- Carries torque from a belt pulley to a reducer along a robot's forearm: 30 Nm peak at about 3,100 rpm.
- Datum: rear end, z = 0; the front end is at z = 1,098.
- Pulley hub: bore 59.94 mm, over z = 0 to 30. Its own bearing supports the assembly at z = -85.
- Front bearing: 60 mm bore, z = 990 to 1,000. Reducer input: 60.03 mm bore, from z = 1,032. Both go on from the front.
- Hub and reducer have keyways for keys 6 mm wide and 4 mm high, with their tops 32 mm from the axis.
- Another shaft turns inside. Its two bearing sleeves, at z = 370 and 840, are 50.9 mm outside and carry O-rings of 2 mm cord on a 48 mm floor. They slide in from the rear.
- 200 a year.

The sleeves set the bore, not the torque. Cold-drawn 42CrMo4 tube of 60.325 x 4.5 mm has a bore of 51.3 mm, which squeezes the O-rings by about 0.35 mm without boring a metre of steel. Torsion is only 30,000 / 20,500 = 1.5 MPa. On its 1.08 m span the bare tube whirls at (π/2) x 5,120 x 0.0198 / 1.08² = 137 Hz, or 8,200 rpm.

Only the ends are machined. The rear seat is 60.00 mm over 30 mm, a press fit in the hub. The front seat is 60.012 mm over 112 mm and serves bearing and reducer.

Key seats are 2 mm deep, which leaves 2.3 mm of wall. The rear key is 16 mm long, the front one 36 mm. A 2 mm lead-in opens the rear bore to 52.2 mm, wider than the free O-rings.

The part in CadQuery (millimetres):

```python
"""A4 drive tube."""

import cadquery as cq

SNUG = 0.012
TUBES = {"A4": (60.325, 4.5, 60, -40, 1058)}  # cold-drawn, bore within 0.15: stock, wall, ground seat, from, to
SEAT_L = 30


def key_seat(d, z, key):
    """A closed P9 seat for a parallel key (width, height, length, depth in the shaft) on the +x side of a shaft."""
    width, _, length, depth = key
    return (
        cq.Workplane("YZ", origin=(d / 2 - depth, 0, z))
        .slot2D(length, width - 0.02, 90)
        .extrude(depth + 1)
    )


LOW_KEY = (6, 4, 16, 2)
LONG_KEY = (6, 4, 36, 2)

FRONT_SEAT_L = 112
TUBE_LEAD = (0.45, 2)  # into the rear end of a bore, for the O-rings: a side, and long

d, wall, ground, low, high = TUBES["A4"]
end = high - low
bore = d / 2 - wall

result = (
    cq.Workplane("XZ")
    .polyline([
        (bore, TUBE_LEAD[1]),
        (bore + TUBE_LEAD[0], 0),
        (ground / 2, 0),
        (ground / 2, SEAT_L),
        (d / 2, SEAT_L),
        (d / 2, end - FRONT_SEAT_L),
        ((ground + SNUG) / 2, end - FRONT_SEAT_L),
        ((ground + SNUG) / 2, end),
        (bore, end),
    ])
    .close()
    .revolve(360, (0, 0, 0), (0, 1, 0))
    .cut(key_seat(ground, SEAT_L / 2, LOW_KEY))
    .cut(key_seat(ground, end - 26, LONG_KEY))
)
```
